A mining rig presses a cross-bar against fresh roof until the bolts are in. The bar sits on a rocking head at the top of a column, so it can follow a sloping roof.

- It should span 1.9 m, centred on the column.
- The head beneath is a flat plate, 440 long and up to 116 wide. Two M16 × 45 screws come up through its 19 mm thickness, 100 either side of the middle.
- The column gives way at 51 kN. The worst case is a hollow roof that touches only the bar's two tips.
- It must not stay bent after that.
- Rock scrapes and strikes its upper face.
- Above the head there is room for 60 of height.
- 30 a year.

With rock only at the tips, each end takes 25.5 kN at 950 mm from the middle: 24 kN m. In 60 mm of height that calls for a strong steel before a clever section.

I choose a solid bar, 76.2 mm wide and 50.8 mm high. At its middle the stress is about 740 MPa. At the screw holes, 100 mm out, the moment is smaller but so is the section, and it reaches about 790 MPa. Structural steel would stay bent. Wear steel of 450 HB yields near 1,100 MPa, and its hardness suits the scraping as well.

The two M16 threads enter from below, 30 mm deep, so the upper face, which is in tension, stays whole. The screws reach 26 mm into them.

The bar is sawn from flat stock to 1,900 mm, drilled, tapped and painted, with no welding to soften it.

The model, in CadQuery:

```python
"""Support bar."""

import cadquery as cq

PITCH = {4: 0.7, 6: 1, 8: 1.25, 10: 1.5, 12: 1.75, 14: 1.5, 16: 2, 20: 2.5, 22: 1.5, 32: 1.5}  # M14 and M22 are ports to ISO 9974
CORE = {4: 3.3, 6: 5, 8: 6.8, 10: 8.5, 12: 10.2, 14: 12.5, 16: 14, 20: 17.5, 22: 20.5, 32: 30.5}  # tap drills
BAR = (76.2, 50.8, 1900)
BAR_BOLT = 100


def tapped(wp, d, depth):
    """A blind thread, and the core hole that runs on under it."""
    return wp.cboreHole(CORE[d], d, depth, depth + 3 * PITCH[d])


def pair(at, half):
    return [(at[0] + dx, at[1]) for dx in (-half, half)]


w, h, length = BAR
part = cq.Workplane("XY").box(length, w, h, centered=(True, True, False))
part = tapped(
    part.faces("<Z").workplane(origin=(0, 0, 0)).pushPoints(pair((0, 0), BAR_BOLT)),
    16,
    30,
)

result = part
```
